A track is tensioned by swinging its idler wheel on a short crank. Please design the crank's arm; we need 20 a year.

Two parallel shafts are pressed and welded into it, 100 mm apart, each with a 70 mm seat. The upper one turns in the hull; its collar bears on the arm's inner face, which is the datum. The lower one carries the idler. The idler's load acts 185 mm outward from the datum, and its hub begins at 95 mm.

The sprocket is at the bow and the idler at the stern, so in forward drive the idler is pulled forward with up to 80 kN, twice the track's pull. A tensioning screw pushes back on the arm's rounded lower end, 55 mm ahead of the idler's axis and 25 mm outward from the datum. The arm hangs nearly upright and swings up to 33° aft. It works in mud and water.

The load sits well outboard, so it tries to tip the idler shaft out of its eye, and eye length decides this part. At 80 mm thick, the load is 145 mm from the eye's middle: 80 kN × 0.145 m = 11.6 kNm. The peak pressure in the eye is 6 × 11.6 × 10⁶ / (70 × 80²), plus 14 MPa of direct load, or about 170 MPa. An arm 50 mm thick would see some 440 MPa from tipping alone, above the yield of S355. Eighty still clears the hub by 15 mm.

The outline is a plain slot shape, 110 mm wide and 210 mm long. Its round ends of 55 mm radius meet the screw and leave 20 mm of wall round each eye. Between the eyes, 30 mm stays solid. The screw pushes 15 mm inboard of the arm's middle, which raises the twist there to 80 kN × 0.160 m = 12.8 kNm, or about 80 MPa.

S355 plate is flame-cut, which suits this thickness, and it is welded to the shafts, whose alloy steel needs preheating. Both eyes are bored in one set-up, so that they stay parallel.

The model, in CadQuery:

```python
"""Idler crank."""

import cadquery as cq

ARM_EYE_R = 55
ARM_BORE = 70
CRANK_THROW = 100
CRANK_T = 80  # its eyes bear twice the track's pull

result = (
    cq.Workplane("XY")
    .center(CRANK_THROW / 2, 0)
    .slot2D(CRANK_THROW + 2 * ARM_EYE_R, 2 * ARM_EYE_R)
    .pushPoints([(-CRANK_THROW / 2, 0), (CRANK_THROW / 2, 0)])
    .circle(ARM_BORE / 2)
    .extrude(CRANK_T)
)
```
